Air at up to 6 bar drives glue from a cartridge that stands inside an aluminium tube, and this part closes the tube's top and lets the air in. The tube is 55 mm outside and 50 mm inside, with an M55 x 1.5 outside thread up to its end; the cartridge's rim stays 1 mm below that end. A flat rubber ring, 55 x 50 x 2 mm, seals on the tube's end, is squeezed by 0.3 mm and must stay in the cap when it is taken off. The air fitting has a G1/8 thread. An operator opens it by hand at each cartridge change, on 300 machines a year.

At 6 bar the air lifts the cap with 0.6 x 2,376 mm² = 1.4 kN. I turn it from 6061-T6 bar to 60 mm across and 24 mm high, and anodise it black. Nearly 15 mm of M55 x 1.5 thread carries the load. The ring of wall beside the relief groove, 2.3 mm thick and pierced by four air holes, sees about 3.6 MPa lengthwise, and roughly three times that at the holes' edges.

The top is 5 mm thick. As a simply supported disc it bends with roughly 23 MPa, about doubled at the air port, which 6061-T6 bears easily. The same 5 mm gives the G1/8 port five full threads.

Above the main thread the bore widens to 55.4 mm for 4.15 mm. The rubber ring snaps in there behind the thread and stays in the cap. The relief also gives the threading tool room to run out. The outside edges are chamfered.

If nothing let the air out before the thread ends, a cap unscrewed under pressure could be thrown off with up to 1.4 kN. So four 2 mm holes go through the wall, 8.1 mm below the cap's top, between the rubber ring and the thread: they let the air out once the ring lifts, after about a fifth of a turn, while nearly 15 mm of thread still holds. The operator shuts off the air first all the same; a hiss that goes on means that it is still open, and that the cap must not be turned further.

A plain outside would be too smooth to open by hand. A grip of 200 N, which thumb and fingers press on opposite sides, with silicone on them and at a friction of 0.2, gives 2 x 200 x 0.2 x 0.03 = 2.4 N m, and the squeezed ring alone resists with about 3 N m. So the cap has a diamond knurl of 1 mm pitch, from the lower chamfer to 14 mm above the lower edge, just below the air holes. With a friction of 0.4 or so on its points, the same grip gives 2 x 200 x 0.4 x 0.03 = 4.8 N m. A finger is wider than the knurl is high, so the operator grips the cap from the side and low, with the fingers partly below its edge: a jet from an air hole can hurt the skin that lies on it. The knurl is rolled while the bar is still solid. It leaves at least 2 mm of wall outside the thread, which would see about 4 MPa under the full load.

The model, in OpenSCAD, which leaves the threads and the knurl plain:

```openscad
// Holder cap, the right way up. Heights run from the underside of the plug that closes the tube's lower end; the tube's top is at 220.7.

$fn = 96;

G18 = 9.73;
HOLDER_D = 55;
HOLDER_L = 216;
RELIEF_D = 55.4;
RELIEF_L = 4.15;
GASKET_T = 2;
SQUEEZE = 0.3;
PLUG_T = 3;
LID_D = 60;
LID_T = 5;
LID_H = 24;
BLEED_D = 2;
BLEED_DEEP = 8.1;  // below the cap's top, between the rubber ring and the thread

TUBE_Z = PLUG_T + GASKET_T - SQUEEZE;  // the tube's lower end
TUBE_TOP = TUBE_Z + HOLDER_L;
CEILING = TUBE_TOP + GASKET_T - SQUEEZE;
LID_TOP = CEILING + LID_T;
LID_Z = LID_TOP - LID_H;

// Revolves the (radius, z) profile about z.
module turned(profile) {
    rotate_extrude() polygon(profile);
}

r = LID_D / 2;
start = CEILING - RELIEF_L;

difference() {
    turned([
        [HOLDER_D / 2, LID_Z],
        [r - 1, LID_Z],
        [r, LID_Z + 1],
        [r, LID_TOP - 1.5],
        [r - 1.5, LID_TOP],
        [G18 / 2, LID_TOP],
        [G18 / 2, CEILING],
        [RELIEF_D / 2, CEILING],
        [RELIEF_D / 2, start],
        [HOLDER_D / 2, start]
    ]);
    // Not drawn: diamond knurl of 1 mm pitch on the outside, from LID_Z + 1 to LID_Z + 14
    translate([0, 0, LID_TOP - BLEED_DEEP])
        for (way = [[90, 0, 0], [0, 90, 0]])
            rotate(way)
                cylinder(d = BLEED_D, h = LID_D + 2, center = true);  // right across, so each makes two air holes
}
```
